This upright carries the tail bearing of a welding positioner and hides the lines that climb to it. It stands between a foot plate and a top plate 515 mm above that, both welded on; the bearing's axis lies 625 mm above the foot plate and loads it with 1.1 kN. All heights here are from the foot plate.

On the face toward the robot go three cable glands at 45 mm, M20, M20 and M25, at -38, 0 and +42 mm from the middle (plus is toward the cradle). The same face takes an air valve on two M6 screws at 210 mm, at -63 and +23, and M6 earth screws at 16 and 455 mm, at -50 and -45. On the face away from the cradle a cover flap, 110 mm square, swings on one M5 screw at 265 mm, 85 mm from the middle on the side away from the robot. A hand must reach the lines inside. The top plate is 330 x 176 mm. The shop makes 60 a year.

A closed section is stiff in both directions and makes its own cable duct, so the column is a rectangular tube of S235, 280 x 160 x 6 mm. That nearly fills the top plate's depth of 176 mm. It isn't a stock size, so I fold two channels from 6 mm sheet, with an inside radius of 6 mm, and butt-weld them along the two narrow faces. The seams run at -19 mm, between two of the glands, and are ground flush outside. The load hardly matters: 1.1 kN on the 4,500 mm² that are left beside the window is 0.2 MPa.

The 6 mm wall is there for the threads. It gives the glands' 1.5 mm pitch four turns and the M6 screws six, so everything screws straight into the wall and no nuts are needed inside a closed tube.

For the hand I cut a window 90 mm square in the face away from the cradle, from 170 to 260 mm up. It lies between the glands and the top, where the lines have to be guided. The flap can cover only part of a window in the middle of the face: turned square, it leaves a strip open that is 30 mm wide on the robot's side, and with the window 10 mm lower also one 5 mm high at the bottom. So the window's middle lies 35 mm from that of the face, away from the robot. The flap then laps it by at least 4.5 mm all round, and its screw, done up tight, holds it square. The window's corners have a radius of 8 mm. Its edges are broken by 0.5 mm, inside and out, since a hand and the lines pass them. Window and gland threads are cut on the mill before the plates are welded on; paint follows, with all threads masked and a spot 25 mm across kept bare round each earth screw, since paint would insulate its lug.

The model, in CadQuery:

```python
"""Tail column. z is measured from the floor; the top of the foot plate, where the brief's heights start, is at z = 130. In the column's frame +x points to the robot, and that side is called the back."""

import cadquery as cq

GLAND_25 = 25
GLAND_20 = 20
BOND_SCREW = 6
DUMP_VALVE_SCREW = 6
DUMP_VALVE_HOLES = [(-43, 0), (43, 0)]
TUBE_SIDE = 90
BASE_LUG = 10
DECK = BASE_LUG + TUBE_SIDE  # top of the tubes
PLATE = 15
PAD_TOP = DECK + PLATE
FOOT_TOP = PAD_TOP + PLATE

COLUMN_DEEP, COLUMN_WIDE, COLUMN_WALL, COLUMN_CORNER = 280, 160, 6, 12
TAIL_TOP = 660
TAIL_WINDOW = (-80, 10, 300, 390)  # off the middle, so that the flap closes it
WINDOW_BREAK = 0.5  # on its edges, which a hand and the lines pass
GLAND_Z = 175
TAIL_GLANDS = [(-38, GLAND_20), (0, GLAND_20), (42, GLAND_25)]
TAIL_FLAP_AT = (-85, 395)
TAIL_FLAP_SCREW = 5
DUMP_VALVE_AT = (-20, 340)  # on the back of the tail column
COLUMN_BONDS = [(-50, 146), (-45, TAIL_TOP - 75)]  # above its foot, under its top


height = TAIL_TOP - PLATE - FOOT_TOP
bore = (
    cq.Workplane("XY", origin=(0, 0, FOOT_TOP))
    .box(COLUMN_DEEP - 2 * COLUMN_WALL, COLUMN_WIDE - 2 * COLUMN_WALL, height, centered=(True, True, False))
    .edges("|Z")
    .fillet(COLUMN_CORNER - COLUMN_WALL)
)
column = (
    cq.Workplane("XY", origin=(0, 0, FOOT_TOP))
    .box(COLUMN_DEEP, COLUMN_WIDE, height, centered=(True, True, False))
    .edges("|Z")
    .fillet(COLUMN_CORNER)
    .cut(bore)
)

for y, gland in TAIL_GLANDS:
    column = column.cut(cq.Workplane("YZ").center(y, GLAND_Z).circle(gland / 2).extrude(COLUMN_DEEP))

x0, x1, z0, z1 = TAIL_WINDOW
window = (
    cq.Workplane("XZ")
    .center((x0 + x1) / 2, (z0 + z1) / 2)
    .rect(x1 - x0, z1 - z0)
    .extrude(COLUMN_WIDE)
    .edges("|Y")
    .fillet(8)
)
column = (
    column.cut(window)
    .edges(
        cq.selectors.BoxSelector(
            (x0 - 1, -COLUMN_WIDE / 2 - 1, z0 - 1),
            (x1 + 1, -COLUMN_WIDE / 2 + COLUMN_WALL + 1, z1 + 1),
        )
    )
    .filter(lambda e: e.BoundingBox().ylen < 1)
    .chamfer(WINDOW_BREAK)  # outside and inside
)

# Tapped holes
flap_hole = cq.Workplane("XZ").center(*TAIL_FLAP_AT).circle(TAIL_FLAP_SCREW / 2).extrude(COLUMN_WIDE)
dump_valve_holes = (
    cq.Workplane("YZ")
    .center(*DUMP_VALVE_AT)
    .pushPoints(DUMP_VALVE_HOLES)
    .circle(DUMP_VALVE_SCREW / 2)
    .extrude(COLUMN_DEEP)
)
bond_holes = cq.Workplane("YZ").pushPoints(COLUMN_BONDS).circle(BOND_SCREW / 2).extrude(COLUMN_DEEP)

result = column.cut(flap_hole).cut(dump_valve_holes).cut(bond_holes)
```
